- Needed: the ring between a grill's 220 °C lift-out pan and its housing. It centres the pan and carries the lid's hinge.
- Datum: worktop under the pan's centre; y rearward, z up, mm.
- Pan: bowl 214.3 square at z 69.8, walls 12° inward, underside z 47. Rim underside z 70.7; hand tabs to x ±122. Rear trough 46 wide, to y 136, down to z 65.5. Lug 3 wide at x 62, to y 111.5, down to z 61.7.
- Housing: rim 233 square outside, 228.6 inside, z 60.3; rear pedestal 93 wide, to y 154, top z 51.8. The rim drops to z 46.8 at both sides, over |y| under 33 there and 38 at the top, and to z 51.8 at the rear from x −86 to 50.
- Reflector sheet: top z 33, dished within 196 square with corners of radius 48, walls 35° inward; 7 mm spigots and 3.5 screws rise through it at (±90, ±90).
- Hinge pins: 10 mm, |x| 42 to 60, axis y 141, z 74, rising 6; wires pass through them. Lid 11 N.
- Fat falls at y 141, |x| under 18, into a tray 40.8 wide inside, 43.8 outside, top z 51.5, which draws out rearward.
- Lid-stop bolt, the release: 18 × 6.5, x −52 to −89, y 117 to 135, underside z 54.5, slides 6 outward. Its slot, 13 × 6.8 from x −69 to −82, takes a peg with a 2.9 screw. The open lid's nose, x −50.5 to −57, presses it forward with 30 N.
- 100,000 a year.

Beside a 220 °C pan a hinge support of PBT would creep, so I use bakelite, injection moulded, with a side slide for each hinge slot. Compression moulding could bend the core pins of the screw pilots: the bolt's is 2.4 mm across and 9.5 long, 4 diameters, where about 2.5 is the limit. The well's wall and floor and the ring's top are 2.2 mm, the ring's outer wall 4 mm, and the lip that centres it in the housing 1 to 1.4 mm.

The well follows the pan's 12 degree walls and leaves about 1.1 mm round the bowl, enough to centre it as it is lowered. Notches take the trough and the lug. At the sides the ring dips to z 56, which gives fingers 14.7 mm under the tabs.

The well's floor ends in a lip that hangs 2.5 mm below the sheet's level, so that spills drip into the reflector and do not creep toward the housing.

Two hollow knuckles carry the pins in slots 16 mm high: 10 mm of pin and 6 mm of rise. Ribs tie their 2.5 mm deck to the ring. The hatch for the fat is 39 mm wide, so its edges lie inside the tray's. A wing on the left guides the bolt, and the ring backs it when the lid leans on it.

The model, in FreeCAD:

```python
"""Top frame."""

import FreeCAD as App
import Part
from FreeCAD import Vector
from math import cos, radians, sin, tan

DRAFT = 2
CORNER = 77  # centre of all the concentric corners, in x and y
PILOT = {2.2: 1.8, 2.9: 2.4, 3.5: 2.9}  # floor of the cored hole for each tapping screw
RIM_Z = 74
RIM_T = 3.3
PAN_SLOPE = 12
TROUGH_HALF = 20
TROUGH_WALL = 3
TROUGH_DEPTH = 6.5
KEY_X, KEY_W, KEY_END, KEY_H = 62, 3, 111.5, 9  # under the rear rim, so that the pan seats one way only
BASE_HALF = 116.5
BASE_WALL = 2.2
SEAM_Z = 60.5
PEDESTAL_HALF, PEDESTAL_END, PEDESTAL_R, PEDESTAL_DRAFT = 46.5, 154, 8, 3  # carries the hinge
POST_AT = 90
SPIGOT_D = 7
SPIGOT_H = 2.4
BAY_HALF = 22.2
BAY_Y = 129.5
FRAME_Z, FRAME_WALL = 69.8, 2.2
LIP_HALF, LIP_H = BASE_HALF - BASE_WALL - 0.5, 2.5  # centres it in the shell
WELL_HALF, WELL_Z, LUG_H = 108.3, 33, 12
LEDGE_HALF, DRIP_W, DRIP_H = 93.5, 2, 2.5  # the well's floor, whose lip hangs into the reflector
RECESS_HALF, RECESS_Z, RECESS_SLOPE, RECESS_BAND = 27, 56, 20, 9
DECK_Z, DECK_T, DECK_RIBS, DECK_RIB_Z = 54.5, 2.5, (-41.7, -26.3, 26.3, 41.7), 42
EAVE, EAVE_H = 2.5, 4  # the deck laps over the pedestal and sheds spills clear of it
DECK_HALF = PEDESTAL_HALF + EAVE
HATCH_HALF, HATCH_Y = 19.5, 132.5  # the lid's channel drips through the deck
HINGE_Y = 141
LIFT = 6
KNUCKLE_IN, KNUCKLE_OUT, KNUCKLE_R, KNUCKLE_SLOPE = 25.5, 48.8, 11.5, 30
PIN_D = 10
PIN_BORE = 7
PIN_L = 18
PIN_X = 60
STOP_GAP, STOP_DRAFT = 6, 1  # the nose's face lies STOP_GAP off the axis
STOP_Y = HINGE_Y - STOP_GAP / cos(radians(STOP_DRAFT)) + (RIM_Z - DECK_Z) * tan(radians(STOP_DRAFT))
BOLT_NECK = 58.3
BOLT_FRONT = 117.3
BOLT_H = 6.5
BOLT_Y = (BOLT_FRONT + STOP_Y) / 2
WING_END = 84.5
PEG_X, PEG_L, PEG_W, BOLT_PLAY = 78.5, 7, 6.4, 0.3
HOT_CORNER = 50

ORIGIN, X_AXIS, Z_AXIS = Vector(0, 0, 0), Vector(1, 0, 0), Vector(0, 0, 1)


def slope(angle):
    return tan(radians(angle))


def wedge(w, l, h, dx, dy):
    """A w x l block on z = 0 whose sides lean in by dx and dy at its top."""
    body = Part.makeWedge(-w / 2, 0, -l / 2, -l / 2 + dy, -w / 2 + dx, w / 2, h, l / 2, l / 2 - dy, w / 2 - dx)
    return body.rotated(ORIGIN, X_AXIS, 90)


def block(w, l, z0, z1, r=0, at=(0, 0), draft=DRAFT):
    """A w x l block at z0 that narrows by its draft toward z1."""
    h = abs(z1 - z0)
    inset = h * slope(draft)
    if r:
        x, y = w / 2 - r, l / 2 - r
        quarter = Part.makeCone(r, r - inset, h, ORIGIN, Z_AXIS, 90)
        corners = [
            quarter.rotated(ORIGIN, Z_AXIS, angle).translated(Vector(cx, cy, 0))
            for angle, cx, cy in ((0, x, y), (90, -x, y), (180, -x, -y), (270, x, -y))
        ]
        body = wedge(w, 2 * y, h, inset, 0).multiFuse([wedge(2 * x, l, h, 0, inset), *corners]).removeSplitter()
    else:
        body = wedge(w, l, h, inset, inset)
    if z1 < z0:
        body = body.rotated(ORIGIN, X_AXIS, 180)
    return body.translated(Vector(at[0], at[1], z0))


def span(x0, x1, y0, y1, z0, z1, r=0, draft=DRAFT):
    return block(x1 - x0, y1 - y0, z0, z1, r, ((x0 + x1) / 2, (y0 + y1) / 2), draft)


def square(half, z0, z1, draft=DRAFT, edge=0, corner=CORNER):
    """The grill's rounded square, with its far edge rounded."""
    body = block(2 * half, 2 * half, z0, z1, half - corner, draft=draft)
    if edge:
        body = body.makeFillet(edge, [e for e in body.Edges if abs(e.CenterOfMass.z - z1) < 1e-6])
    return body


def peg(d, z0, z1, draft=DRAFT):
    """A boss or core pin, d across at its tip z1."""
    root = d / 2 + abs(z1 - z0) * slope(draft)
    return Part.makeCone(root, d / 2, abs(z1 - z0), Vector(0, 0, z0), Vector(0, 0, z1 - z0))


def below(z):
    return Part.makeBox(4 * BASE_HALF, 4 * BASE_HALF, z, Vector(-2 * BASE_HALF, -2 * BASE_HALF, 0))


def both_sides(shape):
    return shape.fuse(shape.mirror(ORIGIN, X_AXIS))


PEG = Vector(-PEG_X, BOLT_Y, DECK_Z + BOLT_H + BOLT_PLAY)


def recess(band):
    """The finger recesses on both sides, widened by the frame's band."""
    z, top = RECESS_Z - band, RIM_Z
    half = RECESS_HALF + band * slope(45 - RECESS_SLOPE / 2)
    wide = half + (top - z) * slope(RECESS_SLOPE)
    points = [Vector(-2 * BASE_HALF, y, h) for y, h in ((-half, z), (half, z), (wide, top), (-wide, top), (-half, z))]
    body = Part.Face(Part.makePolygon(points)).extrude(Vector(4 * BASE_HALF, 0, 0))
    bottom = [e for e in body.Edges if abs(e.CenterOfMass.x) < 1e-3 and abs(e.CenterOfMass.z - z) < 1e-3]
    return body.makeFillet(3 + 0.6 * band, bottom)


def rear_step(z):
    """Where the seam steps down to the pedestal, and on its left to the release."""
    out = (RIM_Z - DECK_Z) * slope(PEDESTAL_DRAFT) + 1
    return span(-WING_END - out, DECK_HALF + out, CORNER, 2 * PEDESTAL_END, RIM_Z, z, draft=PEDESTAL_DRAFT)


def knuckle(wall, cheek=0):
    """The right knuckle, or the room in it for the wires."""
    r, z, foot = KNUCKLE_R - wall, RIM_Z + LIFT, DECK_Z - (DECK_T + 1 if wall else 0)
    lean, back = radians(KNUCKLE_SLOPE), radians(1)
    front = Vector(0, HINGE_Y - r * cos(lean), z + r * sin(lean))
    rear = Vector(0, HINGE_Y + r * cos(back), z + r * sin(back))
    arc = Part.Arc(front, Vector(0, HINGE_Y, z + r), rear).toShape()
    sides = Part.makePolygon([
        rear,
        Vector(0, rear.y + (rear.z - foot) * tan(back), foot),
        Vector(0, front.y - (front.z - foot) * tan(lean), foot),
        front,
    ])
    body = Part.Face(Part.Wire([arc, *sides.Edges])).extrude(Vector(DECK_HALF, 0, 0))
    return body.common(
        span(KNUCKLE_IN + wall, KNUCKLE_OUT - wall - cheek, BASE_HALF - 2, 2 * HINGE_Y, foot, z + 2 * r, draft=0.6)
    )


def knuckle_room():
    return knuckle(2.5, 6.3)


def slot(x, length, wide):
    """An upright slot around the hinge's axis, from x outward."""
    r, half, z = wide / 2, (length - wide) / 2, RIM_Z + LIFT / 2
    a, b = Vector(x, HINGE_Y - r, z + half), Vector(x, HINGE_Y + r, z + half)
    c, d = Vector(x, HINGE_Y + r, z - half), Vector(x, HINGE_Y - r, z - half)
    outline = [
        Part.Arc(a, Vector(x, HINGE_Y, z + half + r), b),
        Part.LineSegment(b, c),
        Part.Arc(c, Vector(x, HINGE_Y, z - half - r), d),
        Part.LineSegment(d, a),
    ]
    return Part.Face(Part.Wire([e.toShape() for e in outline])).extrude(Vector(2 * BASE_HALF, 0, 0))


def pin_slot():
    """The pin floats in this slot and ends at its shoulder; the wires go on through."""
    seat = slot(PIN_X - PIN_L - 0.3, LIFT + PIN_D, PIN_D + 0.3)
    bore = slot(KNUCKLE_OUT - 12, LIFT + PIN_BORE, PIN_BORE + 0.3)
    return seat.fuse(bore)


def frame_well(wall, floor):
    return square(WELL_HALF + wall, FRAME_Z, floor, PAN_SLOPE)


def well_opening():
    return square(LEDGE_HALF, WELL_Z + FRAME_WALL, WELL_Z - DRIP_H, corner=HOT_CORNER)


def frame_notches():
    """The finger recesses, and the seats of the pan's trough and key."""
    half, key = TROUGH_HALF + TROUGH_WALL + 1.4, KEY_W / 2 + 1.8
    return [recess(0), span(-half, half, CORNER, BASE_HALF + 4, FRAME_Z, RIM_Z - TROUGH_DEPTH - 3, draft=5),
            span(KEY_X - key, KEY_X + key, CORNER, KEY_END + 1.8, FRAME_Z, RIM_Z - RIM_T - KEY_H - 0.8)]


def deck_ribs():  # tie the hinge's deck to the ring
    return [span(x - 2.1, x + 2.1, CORNER + 20, HINGE_Y + 7, FRAME_Z, DECK_RIB_Z, draft=1.5) for x in DECK_RIBS]


def deck_hatch():  # its edges lap over the drip tray's rim
    return span(-HATCH_HALF, HATCH_HALF, HATCH_Y, 2 * PEDESTAL_END, DECK_Z, DECK_Z - DECK_T, 4, 3)


def frame_groove():
    """Cores the ring out from below."""
    groove = square(LIP_HALF - 1.2, RECESS_Z - RECESS_BAND, FRAME_Z - FRAME_WALL, 1)
    for solid in [recess(FRAME_WALL), *deck_ribs()]:
        groove = groove.cut(solid)
    return (
        groove
        .cut(span(-TROUGH_HALF - 7, TROUGH_HALF + 7, CORNER, HINGE_Y, FRAME_Z, SEAM_Z + 1))
        .cut(span(KEY_X - 6, KEY_X + 6, CORNER, HINGE_Y, FRAME_Z, SEAM_Z - LIP_H))
    )


def deck():
    under = DECK_Z - DECK_T
    inside = span(-PEDESTAL_HALF - 0.4, PEDESTAL_HALF + 0.4, 0, PEDESTAL_END + 0.4, under - EAVE_H, under, PEDESTAL_R + 0.4, 1)
    return (
        span(-DECK_HALF, DECK_HALF, CORNER, PEDESTAL_END + EAVE, DECK_Z, under - EAVE_H, 4)
        .cut(inside)
        .cut(square(BASE_HALF + 0.4, under - EAVE_H, under, 1))
        .cut(span(-BAY_HALF - 0.4, BAY_HALF + 0.4, BAY_Y, 2 * PEDESTAL_END, under - EAVE_H, under))  # the drip tray passes the eave
    )


def peg_pilot():
    return peg(PILOT[2.9], 0, -9.5, 0.5).translated(PEG)


def wing():
    """The release slides on it, between the ring and a rail; the lid's nose swings through its gap."""
    under, top, rail = DECK_Z - DECK_T, DECK_Z + BOLT_H + BOLT_PLAY, STOP_Y + BOLT_PLAY
    return (
        span(PEDESTAL_HALF, WING_END, LIP_HALF - 1, HINGE_Y - 16, DECK_Z, under)
        .fuse(span(BOLT_NECK, WING_END, LIP_HALF - 1, rail + 2.5, DECK_Z, under))
        .fuse(span(BOLT_NECK, WING_END, rail, rail + 2.5, DECK_Z, DECK_Z + 3))
        .fuse(span(PEDESTAL_HALF, WING_END, LIP_HALF, BOLT_FRONT - 0.05, DECK_Z, top, draft=STOP_DRAFT))
        .fuse(block(PEG_L, PEG_W, DECK_Z, top, 1, (PEG_X, BOLT_Y), STOP_DRAFT))
        .fuse(peg(PEG_L, under, under - 2.2).translated(Vector(PEG_X, BOLT_Y, 0)))
        .removeSplitter()
        .mirror(ORIGIN, X_AXIS)
        .cut(peg_pilot())
    )


step = BASE_HALF + (SEAM_Z - DECK_Z) * slope(DRAFT)
rear = rear_step(DECK_Z - DECK_T)

lug = span(-5.2, 14, -5.2, 5.2, WELL_Z, WELL_Z + LUG_H, 5).translated(Vector(POST_AT * 2**0.5, 0, 0))
well = frame_well(0, WELL_Z + FRAME_WALL).fuse(well_opening())
for angle in (45, 135, 225, 315):
    well = well.cut(lug.rotated(ORIGIN, Z_AXIS, angle))  # screw lugs

# the ring, whose skirt reaches below the seam only at the rear step
frame = square(step, DECK_Z, FRAME_Z, edge=1).cut(below(SEAM_Z).cut(rear))
for solid in [
    square(LIP_HALF, SEAM_Z, SEAM_Z - LIP_H, 8),
    square(BASE_HALF, SEAM_Z, WELL_Z).common(recess(RECESS_BAND)),
    square(step, DECK_Z, DECK_Z - DECK_T).common(rear),
    deck(),
    wing(),
    *[rib.common(below(DECK_Z)) for rib in deck_ribs()],
    both_sides(knuckle(0)),
]:
    frame = frame.fuse(solid)
frame = frame.removeSplitter().cut(frame_groove())

# the well's wall and drip lip stand in the cored ring
frame = frame.fuse(frame_well(FRAME_WALL, WELL_Z))
frame = frame.fuse(square(LEDGE_HALF + DRIP_W, WELL_Z, WELL_Z - DRIP_H, corner=HOT_CORNER)).removeSplitter()

for solid in [well, deck_hatch(), *frame_notches(), both_sides(knuckle_room()), both_sides(pin_slot())]:
    frame = frame.cut(solid)
for x in (-POST_AT, POST_AT):
    for y in (-POST_AT, POST_AT):
        frame = frame.cut(peg(SPIGOT_D + 1, WELL_Z, WELL_Z + SPIGOT_H - 0.3).translated(Vector(x, y, 0)))
        frame = frame.cut(peg(PILOT[3.5], WELL_Z, WELL_Z + LUG_H - 1.5, 0.5).translated(Vector(x, y, 0)))

result = frame.removeSplitter()
Part.show(result)
```
